Design the eye that joins a cylinder's rod to the arm of a robot. It holds a two-row roller bearing, 50 × 80 × 40 mm, that locates both ways and needs grease through the groove in its outer ring. It swings in a slot 60 mm wide, centred on the bearing. The rod is 40 mm across, ends 84 mm from the bearing's centre, and has an M20 stud that stands out by 26 mm. The pull varies between 56 and 70 kN as the arm moves and never reverses. 300 a year.

The pull runs in one plane, so the eye can be flame-cut from thick plate, with no forging die or pattern. S355 plate of 50 mm leaves 5 mm to each side of the slot and holds the whole width of the bearing.

The bearing goes in from one face, against a shoulder 4 mm high, and a circlip holds it. That locates it both ways without screws.

Round the 80 mm bore the ring is 15 mm thick. Its weakest place is beside the bearing, where the M8 grease hole passes through. About 645 mm² remain there for half the pull: 35,000 / 645 = 54 MPa on average, which leaves room for stress peaks under a varying load.

The outline runs in wide curves into a neck 50 mm wide. The neck's end is milled flat for the rod, and tapped M20, 30 mm deep for the 26 mm of stud.

CAD program (FreeCAD, mm):

```python
"""Rod eye."""

import math
import FreeCAD as App
import Part
from FreeCAD import Vector

PITCH = {8: 1.25, 20: 2.5}  # ISO 261
CIRCLIP_GROOVE, CIRCLIP_WIDTH = 83.5, 2.65  # DIN 472, in a bore of 80
LEAD = 1
RING_PRESS = 0.012
PIN_BEARING_D, PIN_BEARING_WIDTH = 80, 40  # sealed two-row cylindrical roller bearing NNF 5010, locating both ways, C 130 kN
ROD_EYE_T = 50
ROD_EYE_R = 55
ROD_EYE_NECK = 84
STUD_IN_EYE = 26

X, Y, Z = Vector(1, 0, 0), Vector(0, 1, 0), Vector(0, 0, 1)


def tapped(start, way, d, depth):
    """What the drill and the tap take away, from start along way."""
    core, deep = d - PITCH[d], depth + 2 * PITCH[d]
    point = core / 2 / math.tan(math.radians(59))
    return [Part.makeCylinder(d / 2, depth, start, way),
            Part.makeCylinder(core / 2, deep, start, way),
            Part.makeCone(core / 2, 0, point, start + way * deep, way)]


# blank
front = -ROD_EYE_T / 2
corners = [(0, ROD_EYE_R), (-29, ROD_EYE_R), (-57, 25), (-ROD_EYE_NECK, 25),
           (-ROD_EYE_NECK, -25), (-57, -25), (-29, -ROD_EYE_R), (0, -ROD_EYE_R)]
sides = Part.makePolygon([Vector(x, front, z) for x, z in corners])
end = Part.Arc(Vector(0, front, -ROD_EYE_R), Vector(ROD_EYE_R, front, 0), Vector(0, front, ROD_EYE_R))
piece = Part.Face(Part.Wire(sides.Edges + [end.toShape()])).extrude(Y * ROD_EYE_T)
for x, r in ((-57, 12), (-29, 54)):
    piece = piece.makeFillet(r, [e for e in piece.Edges if abs(e.CenterOfMass.x - x) < 0.01])

# neck
piece = piece.cut(tapped(Vector(-ROD_EYE_NECK, 0, 0), X, 20, STUD_IN_EYE + 4))

# bearing seat
ROD_EYE_SEAT = (ROD_EYE_T + PIN_BEARING_WIDTH) / 2
seat_r = (PIN_BEARING_D - RING_PRESS) / 2
piece = piece.cut(Part.makeCylinder(seat_r, ROD_EYE_SEAT, Vector(0, front, 0), Y))
piece = piece.cut(Part.makeCone(seat_r + LEAD, seat_r, LEAD, Vector(0, front, 0), Y))
piece = piece.cut(Part.makeCylinder(CIRCLIP_GROOVE / 2, CIRCLIP_WIDTH,
                                    Vector(0, -PIN_BEARING_WIDTH / 2 - CIRCLIP_WIDTH, 0), Y))

# back
piece = piece.cut(Part.makeCylinder((PIN_BEARING_D - 8) / 2, 6, Vector(0, ROD_EYE_T / 2 - 6, 0), Y))

# nipple
piece = piece.cut(tapped(Vector(0, 0, -ROD_EYE_R), Z, 8, 18))  # over the groove in the bearing's outer ring

result = piece.removeSplitter()
Part.show(result)
```
